- Protects a servo's lead where it leaves the case, and keeps a 10 N pull off the solder joints.
- Datum: the lead's centre on the outside of the end wall, x inward.
- Opening: 4.6 wide x 2.4 high, corners R1, in a wall 0.55 mm thick. The case splits level, 0.35 above the datum, so the part is laid in before closing.
- Lead: three 1 mm cores side by side, 3 x 1 mm in all, threaded through before soldering.
- Room: 6 mm outside the wall and 2 mm inside.
- The lead is bent sideways and down during fitting. The case may reach 100 °C.
- 2,000 a year.

The part must bend with the lead and grip it without a clamp, on a case at 100 °C. EPDM rubber does both.

The neck fills the 0.55 mm wall. It is 2.7 mm high in a 2.4 mm opening, so closing the case squeezes it by 0.3 mm onto the lead. The slot through it is 2.7 x 0.7 mm, 0.3 mm under the lead each way, and adds its own grip.

Inside, a collar 4.2 mm high and 1 mm thick catches 0.9 mm of wall above and below, which resists the pull. Outside, a 5.8 x 3.8 mm flange covers the opening.

The sleeve reaches 5 mm out and tapers from 5.2 x 3.3 to 4.8 x 2.7 mm, so it gets softer toward its end and spreads the bend.

The mould parts on the lead's centre plane, and a slide forms the slot. The grip under a 10 N pull is still to be tested.

The model, in FreeCAD:

```python
"""Strain relief."""

import math

import FreeCAD as App
import Part
from FreeCAD import Vector

CASE_L = 23
ROOM_L = 21.9
RELIEF_FLANGE, RELIEF_FLANGE_T = (5.8, 3.8), 0.9
RELIEF_ROOT, RELIEF_TIP, RELIEF_L = (5.2, 3.3), (4.8, 2.7), 5
RELIEF_NECK, RELIEF_COLLAR, RELIEF_COLLAR_T = (4.6, 2.4), (4.6, 4.2), 1
RELIEF_GRIP = 0.3  # by which its bore is smaller than the lead, and its neck higher than the notch
RELIEF_R, NECK_R = 0.7, 1
CORE_D = 1


def rounded_rectangle(x, width, height, r):
    """Wire across the lead at x, width along y and height along z."""
    y, z = width / 2, height / 2
    k = r * (1 - math.sqrt(0.5))
    return Part.Wire([
        Part.LineSegment(Vector(x, -y + r, -z), Vector(x, y - r, -z)).toShape(),
        Part.Arc(Vector(x, y - r, -z), Vector(x, y - k, -z + k), Vector(x, y, -z + r)).toShape(),
        Part.LineSegment(Vector(x, y, -z + r), Vector(x, y, z - r)).toShape(),
        Part.Arc(Vector(x, y, z - r), Vector(x, y - k, z - k), Vector(x, y - r, z)).toShape(),
        Part.LineSegment(Vector(x, y - r, z), Vector(x, -y + r, z)).toShape(),
        Part.Arc(Vector(x, -y + r, z), Vector(x, -y + k, z - k), Vector(x, -y, z - r)).toShape(),
        Part.LineSegment(Vector(x, -y, z - r), Vector(x, -y, -z + r)).toShape(),
        Part.Arc(Vector(x, -y, -z + r), Vector(x, -y + k, -z + k), Vector(x, -y + r, -z)).toShape(),
    ])


def relief_body():
    """Origin: on the lead's centre line, at the case's end face."""
    wall = (CASE_L - ROOM_L) / 2
    flange = Part.Face(rounded_rectangle(0, *RELIEF_FLANGE, RELIEF_R))
    flange = flange.extrude(Vector(-RELIEF_FLANGE_T, 0, 0))
    sleeve = Part.makeLoft([
        rounded_rectangle(x, *size, RELIEF_R)
        for x, size in ((-RELIEF_FLANGE_T, RELIEF_ROOT), (-RELIEF_L, RELIEF_TIP))
    ], True, True)
    neck = Part.Face(rounded_rectangle(0, RELIEF_NECK[0], RELIEF_NECK[1] + RELIEF_GRIP, NECK_R))
    neck = neck.extrude(Vector(wall, 0, 0))
    collar = Part.Face(rounded_rectangle(wall, *RELIEF_COLLAR, NECK_R))
    collar = collar.extrude(Vector(RELIEF_COLLAR_T, 0, 0))
    return flange.multiFuse([sleeve, neck, collar]).removeSplitter()


def relief_bore():
    x = -2 * RELIEF_L
    r = (CORE_D - RELIEF_GRIP) / 2
    end = (3 * CORE_D - RELIEF_GRIP) / 2
    y = end - r
    section = Part.Wire([
        Part.LineSegment(Vector(x, -y, -r), Vector(x, y, -r)).toShape(),
        Part.Arc(Vector(x, y, -r), Vector(x, end, 0), Vector(x, y, r)).toShape(),
        Part.LineSegment(Vector(x, y, r), Vector(x, -y, r)).toShape(),
        Part.Arc(Vector(x, -y, r), Vector(x, -end, 0), Vector(x, -y, -r)).toShape(),
    ])
    return Part.Face(section).extrude(Vector(4 * RELIEF_L, 0, 0))


result = relief_body().cut(relief_bore())
Part.show(result)
```
